- Job: the tilt axis of a camera head, and the tie that takes the squeeze of its hand-tightened brake.
- Datum: outer face of the fixed ear. The ear is 5 mm thick with a 10 mm bore, and has two M3 threads 9.5 mm either side of the axis. Outside it there is round room of 27 mm diameter.
- The shaft enters from this side, and may then neither turn nor pull through.
- From 5 to 46.5 mm: friction plates, bronze bushes and a sliding ring, with bores of 10 mm or slightly more.
- From 50 to 56 mm: a thrust bearing with an 8 mm bore, put on from the far end.
- From 58 to 69 mm: the M8 thread of a knob, which backs out 1.1 mm until it meets a washer held by an M4 screw.
- Loads: 6.1 kN of pull, and 8 N m of bending between the bushes and the ears.
- Outdoor use; 1,500 a year.

The shaft is pulled hard, bent a little and rained on, so it is stainless 420 bar, bought quenched and tempered, then turned and passivated. The M8 section sees 6,100 / 36.6 = 167 MPa. Where the M4 hole hollows the end, 24 mm² would see 254 MPa even if it took the whole pull. Yield is above 600.

A 26 mm head, 3.6 mm thick, fits the 27 mm room and presses on the ear with about 14 MPa. Two 3.4 mm holes in it take the M3 screws that stop it turning.

The journal is 9.95 mm, and 8 N m bends it to about 83 MPa. It ends 45 mm from the head in a 3.5 mm long cone down to 7.98 mm. The cone lifts the loose plates onto the journal as the shaft goes in, and the bearing slides over the slimmer end. The last 14 mm are threaded. The length of 70.1 mm under the head puts the washer 1.1 mm beyond the locked knob.

CAD program (OpenSCAD, mm):

```openscad
// Shaft. z = 0 under the head.

$fn = 96;

PITCH = [[3, 0.5], [4, 0.7], [5, 0.8], [6, 1], [8, 1.25]];
EDGE = 0.4;
THREAD_LEAD = 0.8;
POINT_SLOPE = tan(20);  // of a 140 degree drill
EAR_X = 23;
KEY_Y = 9.5;
BORE_D = 10;
PLAY = 0.05;
JOURNAL_END = 22;
NOSE_L = 3.5;
RACE_PLAY = 0.02;
RELEASE = 1.1;
SHAFT_HEAD_D = 26;
SHAFT_HEAD_T = 3.6;
SHAFT_M = 8;
SHAFT_END_M = 4;
SHAFT_END_DEPTH = 8.5;
KEY_HOLE_D = 3.4;
CORE_X = 33;
CORE_L = 13;
SHAFT_END = CORE_X + CORE_L + RELEASE;
SHAFT_L = EAR_X + SHAFT_END;
eps = 0.01;

// A blind hole from z = 0 downward, with the point of a 140 degree drill.
module drilled(d, depth) {
    rotate_extrude()
        polygon([
            [0, eps],
            [d / 2, eps],
            [d / 2, -depth],
            [0, -depth - d / 2 * POINT_SLOPE]
        ]);
}

// A blind metric thread, drilled two pitches deeper.
module tapped(m, depth) {
    pitch = lookup(m, PITCH);
    translate([0, 0, -depth])
        cylinder(d = m, h = depth + 2 * eps);
    drilled(m - pitch, depth + 2 * pitch);
}

head_r = SHAFT_HEAD_D / 2;
journal_r = (BORE_D - PLAY) / 2;
shank_r = (SHAFT_M - RACE_PLAY) / 2;  // the thrust bearing slides over thread and shank

module shaft() {
    rotate_extrude()
        polygon([
            [0, -SHAFT_HEAD_T],
            [head_r - EDGE, -SHAFT_HEAD_T],
            [head_r, -SHAFT_HEAD_T + EDGE],
            [head_r, 0],
            [journal_r, 0],
            [journal_r, EAR_X + JOURNAL_END],
            [shank_r, EAR_X + JOURNAL_END + NOSE_L],  // a slim cone lifts the plates onto the journal
            [shank_r, SHAFT_L - THREAD_LEAD],
            [shank_r - THREAD_LEAD, SHAFT_L],
            [0, SHAFT_L]
        ]);
}

module key_holes() {
    for (x = [-KEY_Y, KEY_Y])
        translate([x, 0, -SHAFT_HEAD_T - eps])
            cylinder(d = KEY_HOLE_D, h = SHAFT_HEAD_T + 2 * eps);
}

difference() {
    shaft();
    translate([0, 0, SHAFT_L])
        tapped(SHAFT_END_M, SHAFT_END_DEPTH);
    key_holes();
}
```
